When the battery of a cable reel is flat, the crew winds by hand. The crank turns a short shaft, and I need the gear on that shaft.

It drives a wheel of 60 teeth, module 2, 20 degrees, 11 mm wide, in alloy steel. The two axes are 77 mm apart. The shaft's end is a hexagon, 11.95 mm across flats and 10 mm long, with its corners turned down to 13.4 mm diameter. Retaining compound keeps the gear from sliding off it.

A strong man puts 22 N m into the crank, in jerks. Rain and dirty water get behind the cover, and there is no regular greasing. We build 60 reels a year.

Module 2 and 77 mm between axes leave 17 teeth, which is just about where a 20 degree hob stops undercutting, so no profile shift is needed.

At the 17 mm pitch radius, 22 N m are 1,290 N. With a face of 10 mm the tooth roots see about 1,290 / (10 x 2 x 0.3) = 215 MPa, in jerks and with poor grease. That asks for hardened steel, and the wet asks for stainless, so it is 420, hobbed and hardened. The teeth are 0.15 mm thin for backlash.

The 10 mm width matches the hexagon's length and stays within the wheel's 11 mm. The bore is a 12 mm hexagon, so the torque needs no key. Its corners are rounded at 0.7 mm, because sharp ones would start cracks in the quench, and the shaft's trimmed corners still clear them. From there to the tooth roots 7.7 mm remain.

The model, in CadQuery:

```python
"""Crank pinion."""

import math
import cadquery as cq

MODULE = 2
PINION_TEETH = 17
BACKLASH = 0.15
PINION_W = 10
CRANK_HEX = 12  # across flats, in the pinion


def polar(radius, angle):
    return (radius * math.cos(math.radians(angle)), radius * math.sin(math.radians(angle)))


def gear_outline(teeth):
    """Involute teeth of 20 degrees, the first one on x."""
    pitch = MODULE * teeth / 2
    base, root, tip = pitch * math.cos(math.radians(20)), pitch - 1.25 * MODULE, pitch + MODULE
    involute = lambda r: math.sqrt((r / base) ** 2 - 1) - math.acos(base / r)
    half = lambda r: math.degrees((math.pi * MODULE / 2 - BACKLASH) / (2 * pitch) + involute(pitch) - involute(max(r, base)))
    foot = root + 0.35 * MODULE
    radii = [foot, max(base, foot + 0.5), pitch, (pitch + tip) / 2, tip]
    flank = [(r, half(r)) for r in radii]
    toe = (root, half(foot) + math.degrees(0.3 * MODULE / root))
    at = lambda p, side, step=0: polar(p[0], 360 * step / teeth + side * p[1])
    outline = cq.Workplane("XY").moveTo(*at(toe, -1))
    for k in range(teeth):
        outline = (
            outline.radiusArc(at(flank[0], -1, k), 0.4 * MODULE)
            .threePointArc(at(flank[1], -1, k), at(flank[2], -1, k))
            .threePointArc(at(flank[3], -1, k), at(flank[4], -1, k))
            .threePointArc(polar(tip, 360 * k / teeth), at(flank[4], 1, k))
            .threePointArc(at(flank[3], 1, k), at(flank[2], 1, k))
            .threePointArc(at(flank[1], 1, k), at(flank[0], 1, k))
            .radiusArc(at(toe, 1, k), 0.4 * MODULE)
            .threePointArc(polar(root, 360 * (k + 0.5) / teeth), at(toe, -1, k + 1))
        )
    return outline.close()


crank_hole = (
    cq.Workplane("XY")
    .polygon(6, 2 * CRANK_HEX / math.sqrt(3))
    .extrude(PINION_W)
    .edges("|Z")
    .fillet(0.7)  # round corners, against cracks in the quench
)
pinion = gear_outline(PINION_TEETH).extrude(PINION_W).cut(crank_hole)

result = pinion
```
